A pipe camera rides on top of a hand-set mast made of four parallel links. The part wanted joins the links' upper ends and holds the camera's support tube.

Positions are from the centre of the four pivots, x forward, z up:
- Links lie against two side faces 45 mm apart, with pivots at x = ±37.5, z = 0. M6 screws enter up to 11 mm. The two rear pivots have shoulder screws, whose 8 mm shoulders seat tight on the bare side faces.
- The tube is 24 mm in diameter, its axis along x at z = 23. It reaches from x = -50.5 to 64.5, and the ring of a wider coupling begins round it at x = 61.5.
- A cap presses the tube down. Its four M4 screws stand at x = 6.5 and 20.5, y = ±17.5, with their tips at z = 13. The cap's underside is at z = 23.5.
- Load: a 1.5 kg camera centred about 140 mm ahead, and a 0.35 kg floodlight out on each front pivot.
- The tube must neither turn nor slip.
- Sewage spray; 40 a year.

The cap can grip the tube only if the two halves never touch. I therefore stop the head at z = 22.5, half a millimetre below the tube's axis, which leaves a 1 mm gap under the cap. The seat is bored to the tube's 24 mm.

The seat is 50 mm long, from x = -2.5 to the front. The camera's weight beyond the front edge makes about 1.5 x 9.81 x 0.09 = 1.3 N m, small for that length. Behind the seat the head is cut down to z = 9, 2 mm clear of the tube, which saves metal where nothing is clamped.

It is milled from 6061-T6, 95 x 45 mm in plan, and powder coated, but for the seat, the threads and a 16 mm circle round each pivot, which are masked. A coat of some 0.08 mm would narrow the seat by twice that, and would creep under the tube and the screws' shoulders until they worked loose. With no coat at all these places would corrode in the spray, so the whole head is chromated before it is masked: that film is only about 0.001 mm thick, and neither narrows the seat nor creeps. The underside lies 11 mm below the pivots, which keeps 8 mm of metal under each M6 thread. Those threads are 13 mm deep. The M4 threads start 3.5 mm outside the seat and take 9.5 mm of screw.

The model, in FreeCAD:

```python
"""Mast head."""

import FreeCAD as App
import Part
from FreeCAD import Vector

PITCH = {1.6: 0.35, 2: 0.4, 2.5: 0.45, 3: 0.5, 4: 0.7, 5: 0.8, 6: 1, 8: 1.25}


def four(x, y, cx=0, cy=0): return [(cx + a * x, cy + b * y) for a in (-1, 1) for b in (-1, 1)]


BLOCK_L, BLOCK_W, LINKS_APART = 95, 45, 75
MAST_X = 114.5
SHOULDER_THREAD = 11

HEAD_BELOW, HEAD_ABOVE, HEAD_STEP, CAMERA_RISE, SPLIT = 11, 9, -2.5, 23, 0.5
SOCKET_D = 24
HOOD_X = 158
HOOD_T = 16
CAP_L = 28
HOOD_SPOT = (7, 17.5)


def drill(piece, spots, inward, d, depth, pitch):
    """Cuts a set of like tapped holes into the piece. A blind thread has two pitches of core hole under it, and the drill's point."""
    r, core = d / 2, (d - pitch) / 2
    end = depth + 2 * pitch
    for spot in spots:
        thread = Part.makeCylinder(r, depth, spot, inward)
        core_hole = Part.makeCylinder(core, end - depth, spot + inward * depth, inward)
        point = Part.makeCone(core, 0, 0.6 * core, spot + inward * end, inward)
        piece = piece.cut(thread.fuse([core_hole, point]))
    return piece


outline = [
    (-BLOCK_L / 2, -HEAD_BELOW),
    (BLOCK_L / 2, -HEAD_BELOW),
    (BLOCK_L / 2, CAMERA_RISE - SPLIT),
    (HEAD_STEP, CAMERA_RISE - SPLIT),
    (HEAD_STEP, HEAD_ABOVE),
    (-BLOCK_L / 2, HEAD_ABOVE),
]
profile = Part.makePolygon([Vector(x, -BLOCK_W / 2, z) for x, z in outline + outline[:1]])
head = Part.Face(profile).extrude(Vector(0, BLOCK_W, 0))

socket = Part.makeCylinder(SOCKET_D / 2, BLOCK_L, Vector(-BLOCK_L / 2, 0, CAMERA_RISE), Vector(1, 0, 0))
head = head.cut(socket)

# hood screws
hood_screws = [Vector(x, y, CAMERA_RISE - SPLIT) for x, y in four(*HOOD_SPOT, HOOD_X - HOOD_T - CAP_L / 2 - MAST_X)]
head = drill(head, hood_screws, Vector(0, 0, -1), 4, 11, PITCH[4])

# pivots, right and left
for side in (-1, 1):
    pivots = [Vector(x, side * BLOCK_W / 2, 0) for x in (-LINKS_APART / 2, LINKS_APART / 2)]
    head = drill(head, pivots, Vector(0, -side, 0), 6, SHOULDER_THREAD + 2, PITCH[6])

result = head
Part.show(result)
```
